- Guides a 20 mm lift shaft and joins an adapter to a chamber flange. Datum: the adapter's front face.
- Adapter: 36 mm seat in an 8 mm wall; four M5 screws on a 45 mm circle reach 12 mm in; dowel 22.5 mm to the far side.
- Flange: face at 55 mm, bored 32 mm through to 119 mm; six M5 threads on a 78 mm circle, with 10 mm heads of the chamber's screws midway between them; dowel 29 mm to the far side.
- A bellows plate stands at 122 mm. The air inside the bellows must breathe.
- Two bushings: 23 mm outside, 15 mm long, rims 30 x 1.5 mm. A stop screw, M8 x 1, enters from the top at 29 mm.
- Rail below: 13.97 mm wide, up to 31 mm; foot 28 mm wide on four M3, seated 24 mm from the axis.
- A 30 mm coupling enters to 14 mm.
- 30 N m tilt, 3,120 N tension.
- 300 a year; keep it light.

Tilt is resisted by distance between the bushings, and the chamber flange's 32 mm bore has room for a tube. So the neck goes on past its flange as a 30 mm tube to 119 mm. The bushing centres come 69 mm apart, and each takes 30/0.069 = 435 N. Both sit in one 23 mm bore, cut in one clamping with the flange face and the 31.95 mm pilot, so they are in line.

Behind them the bore opens to 31 mm, which clears the coupling by 0.5 mm all round. The body is 56 mm across and the flange 95 mm, 12.5 mm thick. Six notches, 13 mm wide, clear the chamber's screw heads.

6061 keeps it light, and even the full 30 N m would put only 17 MPa on the tube's 3.5 mm wall. After turning I mill the flat and the 14 mm slot for the rail. Two 3 mm drillings let the bellows breathe, one through the tube and one through the floor of the lowest notch.

CAD program (FreeCAD, mm):

```python
"""Neck."""

import math

import FreeCAD as App
import Part
from FreeCAD import Vector

PILOT = 0.05  # off a spigot that locates
SLIP = 0.1  # off a spigot or pin that only guides
LEAD = 0.5
EDGE = 0.3
KEY_WAY_W = 13
NECK_D, NECK_LEN = 56, 42.5
FLANGE_D, NECK_FLANGE_T = 95, 12.5
NECK_FACE = NECK_LEN + NECK_FLANGE_T
BOLT = 5
BOLT_PCD = 78
BOLTS = 6
NOTCH_FLOOR, NOTCH_R = 32, 4.5
NECK_SPIGOT_D, NECK_SPIGOT = 36, 4
NECK_SCREW_PCD, NECK_TAP = 45, 14
NECK_BORE, NECK_BORE_TO = 31, 35
PILOT_D, PILOT_LEN, GUIDE_D, GUIDE_END = 32, 8, 30, 119
BUSH_D = 23
DOWEL_D = 4
DOWEL_DEPTH = 7
DOWEL_R = NECK_SCREW_PCD / 2
FLANGE_DOWEL_R = 29
DOWEL_PRESS_HOLE = DOWEL_D - 0.03
VENT_D, VENTS = 3, ((52, NOTCH_FLOOR), (72, GUIDE_D / 2))  # the bellows breathes through these
RAIL_W = 14
RAIL_SEAT = 24
RAIL_TO = 31
RAIL_SLOT_R, RAIL_SLOT_FLOOR = 3.5, 13
FOOT_FROM = 5
FOOT_TO = 36
FOOT_AT = (FOOT_FROM + FOOT_TO) / 2
RAIL_SCREW, RAIL_TAP, RAIL_SCREWS = 3, 7, (20, 21)
PIN_AT, PIN_SEAT, PIN_BORE = 29, 25.5, 11
PIN_THREAD = 8
PITCH = {2: 0.4, 2.5: 0.45, 3: 0.5, 4: 0.7, 5: 0.8, 8: 1.25}
CORE = {2: 1.6, 3: 2.5, 4: 3.3, 5: 4.2, 8: 6.8}
CLEAR = {2: 2.4, 3: 3.4, 4: 4.5, 5: 5.5}
FLANGE_SCREWS = (BOLT_PCD / 2, BOLTS, 0)
CHAMBER_SCREWS = (BOLT_PCD / 2, BOLTS, 90)
NECK_SCREWS = (NECK_SCREW_PCD / 2, 4, 45)
NECK_OUTSIDE = [(NECK_SPIGOT_D - SLIP, -NECK_SPIGOT, LEAD), (NECK_SPIGOT_D - SLIP, 0), (NECK_D, 0, EDGE), (NECK_D, NECK_LEN),
                (FLANGE_D, NECK_LEN, LEAD), (FLANGE_D, NECK_FACE, LEAD), (PILOT_D - PILOT, NECK_FACE),
                (PILOT_D - PILOT, NECK_FACE + PILOT_LEN), (GUIDE_D, NECK_FACE + PILOT_LEN + 2), (GUIDE_D, GUIDE_END, LEAD)]
NECK_INSIDE = [(NECK_BORE, -NECK_SPIGOT, EDGE), (NECK_BORE, NECK_BORE_TO), (BUSH_D, NECK_BORE_TO, LEAD), (BUSH_D, GUIDE_END, LEAD)]


def half_section(outside, inside):
    """The half section of a turned piece between its two contours."""
    corners = outside + inside[::-1]
    places = [Vector(d / 2, 0, z) for d, z, *_ in corners]
    points = []
    for i, (_, _, *size) in enumerate(corners):
        corner = places[i]
        if size:
            for neighbour in (places[i - 1], places[(i + 1) % len(places)]):
                points.append(corner + (neighbour - corner).normalize() * size[0])
        else:
            points.append(corner)
    return Part.Face(Part.makePolygon(points + [points[0]]))


def drill_depth(size, tap_depth):
    """A blind tapped hole is drilled three pitches deeper than its thread."""
    return tap_depth + 3 * PITCH[size]


def tapped(size, depth, at, direction):
    """A blind tapped hole: the core drill, and the thread at its major diameter."""
    core = Part.makeCylinder(CORE[size] / 2, drill_depth(size, depth), at, direction)
    return core.fuse(Part.makeCylinder(size / 2, depth, at, direction))


def polar(radius, count, start, z):
    """Points evenly spaced on a circle about the centre line."""
    angles = [math.radians(start + i * 360 / count) for i in range(count)]
    return [Vector(radius * math.cos(a), radius * math.sin(a), z) for a in angles]


UP = Vector(0, 0, 1)
TOP = Vector(0, 1, 0)
BOTTOM = Vector(0, -1, 0)

neck = half_section(NECK_OUTSIDE, NECK_INSIDE).revolve(Vector(0, 0, 0), UP, 360)

# The notches clear the heads of the chamber's mounting screws.
notch = Part.makeBox(FLANGE_D / 2, KEY_WAY_W, NECK_FLANGE_T, Vector(NOTCH_FLOOR, -KEY_WAY_W / 2, NECK_LEN))
notch = notch.makeFillet(NOTCH_R, [e for e in notch.Edges if e.BoundBox.ZLength > 1])
_, count, start = CHAMBER_SCREWS
for i in range(count):
    neck = neck.cut(notch.rotated(Vector(0, 0, 0), UP, start + i * 360 / count))

for at in polar(*FLANGE_SCREWS, NECK_LEN - 1):
    neck = neck.cut(Part.makeCylinder(CLEAR[BOLT] / 2, NECK_FLANGE_T + 2, at, UP))
for at in polar(*NECK_SCREWS, 0):
    neck = neck.cut(tapped(BOLT, NECK_TAP, at, UP))
for at in (Vector(DOWEL_R, 0, 0), Vector(FLANGE_DOWEL_R, 0, NECK_FACE - DOWEL_DEPTH)):
    neck = neck.cut(Part.makeCylinder(DOWEL_PRESS_HOLE / 2, DOWEL_DEPTH, at, UP))

pin_hole = Part.makeCylinder(PIN_THREAD / 2, NECK_D / 2 + 1, Vector(0, 0, PIN_AT), TOP)
pin_seat = Part.makeCylinder(PIN_BORE / 2, NECK_D / 2 - PIN_SEAT + 1, Vector(0, PIN_SEAT, PIN_AT), TOP)
neck = neck.cut(pin_hole.fuse(pin_seat))

seat_to = FOOT_TO + LEAD
seat_depth = NECK_D / 2 - RAIL_SEAT + 1
neck = neck.cut(Part.makeBox(NECK_D, seat_depth, 2 * seat_to, Vector(-NECK_D / 2, -RAIL_SEAT - seat_depth, -seat_to)))

slot_to = RAIL_TO + RAIL_SLOT_R
slot = Part.makeBox(RAIL_W, RAIL_SEAT - RAIL_SLOT_FLOOR, 2 * slot_to, Vector(-RAIL_W / 2, -RAIL_SEAT, -slot_to))
slot = slot.makeFillet(RAIL_SLOT_R, [e for e in slot.Edges if e.BoundBox.YLength > 1])
neck = neck.cut(slot)

along, across = RAIL_SCREWS
for x in (-across / 2, across / 2):
    for z in (FOOT_AT - along / 2, FOOT_AT + along / 2):
        neck = neck.cut(tapped(RAIL_SCREW, RAIL_TAP, Vector(x, -RAIL_SEAT, z), TOP))

for z, radius in VENTS:
    neck = neck.cut(Part.makeCylinder(VENT_D / 2, radius, Vector(0, 0, z), BOTTOM))

result = neck.removeSplitter()
Part.show(result)
```
